We need the plate that lies on the four arm roots of a small quadcopter and runs back as the floor of its tail. Datum: the craft's middle, x sideways, y to the tail.

- Arm bolts, M3, come up from below at (±23, ±21) and (±8, ±21.5). Electronics screws, M3, come up at (±15.25, ±15.25) and carry on to the boards above. No spanner reaches any of them from above, and the arm bolts are undone often.
- Standoffs of 5 mm stand on the plate at (±14, 33.5) and (±12, 75.5), held by M3 screws from below.
- A video transmitter, 30 x 29 mm, sits at y 56.5, with M2 threads on a 20 mm square.
- A 1.1 mm antenna lead must pass down through the plate between y 40 and 48. It runs back beneath, along the middle, to an antenna just behind the tail, where the lead's axis is level with the plate's underside.

Each rotor lifts 15 N, 81.5 mm outboard of its outer bolt. Weight matters. 300 a year.

Twelve screws need a thread here that survives repeated undoing, and 2 mm of tapped aluminium gives only four turns. I use self-clinching nuts in 4.2 mm holes. They decide the alloy: 6061-T6 is soft enough to flow into their grooves, where 7075 resists.

The plate is laser-cut from 2 mm sheet, which needs no tooling at 300 a year. The nuts' holes are drilled in a jig for size and stay bare when the plate is anodised. The standoffs get 3.2 mm clearance holes and the transmitter 2.2 mm.

The outline widens to 28.5 mm each side at the arm bolts, which leaves 5.5 mm from the outer holes' centres to the edge. It narrows to 16 mm at the tail. A 29 x 32 mm eight-sided window lightens the middle and leaves at least 3.2 mm of metal to the nuts' holes. Two more windows lighten the tail, and the front one, from y 38 to 54, passes the antenna lead. A notch in the tail's end, 10 mm wide and 7 mm deep, clears the lead where it rises to its antenna.

The model, in CadQuery:

```python
"""Upper plate. Lies on the arms and runs back as the tail's floor. It is of 6061-T6, which is soft enough to flow into the grooves of the clinch nuts."""

import math

import cadquery as cq

PLATE_T = 2
M3_CLEAR = 3.2
M2_CLEAR = 2.2
PRESS_NUT_D = 4.2
REAR_POST = (14, 33.5)
TAIL_POST = (12, 75.5)
TAIL_END = 79.5
WAIST_HALF = 18.5
TAIL_HALF = 16
OUTER_BOLT = (23, 21)
INNER_BOLT = (8, 21.5)
STACK_PITCH, VIDEO_PITCH = 30.5, 20  # the standard board patterns
LOBES = [(28.5, -27.5, 6), (28.5, -16.5, 5), (21, -8, 10), (21, 8, 10), (28.5, 16.5, 5), (28.5, 27.5, 6)]
UPPER_OUTLINE = [*LOBES, (WAIST_HALF, 29.5, 4), (WAIST_HALF, 38, 10), (TAIL_HALF, 46, 20), (TAIL_HALF, TAIL_END, 3.9), (5, TAIL_END, 2), (5, 72.5, 3)]
CENTRE_WINDOW = [(7.5, -16, 3), (14.5, -8, 3), (14.5, 8, 3), (7.5, 16, 3)]  # its +x half
UPPER_WINDOWS = [(46, 13, 16, 3), (63, 13, 12, 3)]
VIDEO_Y = 56.5


def pair(*spots):
    return [(side * x, y) for x, y in spots for side in (-1, 1)]


def four(*spots):
    return [(sx * x, sy * y) for x, y in spots for sy in (-1, 1) for sx in (-1, 1)]


def rounded(corners):
    """A closed outline through corners (x, y, radius)."""
    points = [cq.Vector(x, y, 0) for x, y, _ in corners]
    outline = cq.Workplane("XY")
    for i, (_, _, radius) in enumerate(corners):
        corner = points[i]
        back = (points[i - 1] - corner).normalized()
        ahead = (points[(i + 1) % len(points)] - corner).normalized()
        half_angle = back.getAngle(ahead) / 2
        setback = radius / math.tan(half_angle)
        start = corner + back * setback
        middle = corner + (back + ahead).normalized() * (radius / math.sin(half_angle) - radius)
        end = corner + ahead * setback
        outline = outline.lineTo(start.x, start.y) if i else outline.moveTo(start.x, start.y)
        outline = outline.threePointArc((middle.x, middle.y), (end.x, end.y))
    return outline.close()


def symmetric(corners):
    """The same from the corners of its +x half."""
    return rounded(corners + [(-x, y, r) for x, y, r in reversed(corners)])


def windows(rows):
    return [symmetric([(width / 2, y - length / 2, radius), (width / 2, y + length / 2, radius)]) for y, width, length, radius in rows]


STACK = four((STACK_PITCH / 2, STACK_PITCH / 2))
BOLTS = four(OUTER_BOLT, INNER_BOLT)
SHORT_POSTS = pair(REAR_POST, TAIL_POST)
VIDEO_HOLES = [(x, VIDEO_Y + y) for x, y in four((VIDEO_PITCH / 2, VIDEO_PITCH / 2))]

plate = symmetric(UPPER_OUTLINE).extrude(PLATE_T)
for window in [symmetric(CENTRE_WINDOW), *windows(UPPER_WINDOWS)]:
    plate = plate.cut(window.extrude(PLATE_T))

plate = (
    plate.faces(">Z")
    .workplane(origin=(0, 0, PLATE_T))
    .pushPoints(BOLTS + STACK)
    .hole(PRESS_NUT_D)
    .pushPoints(SHORT_POSTS)
    .hole(M3_CLEAR)
    .pushPoints(VIDEO_HOLES)
    .hole(M2_CLEAR)
)

result = plate
```
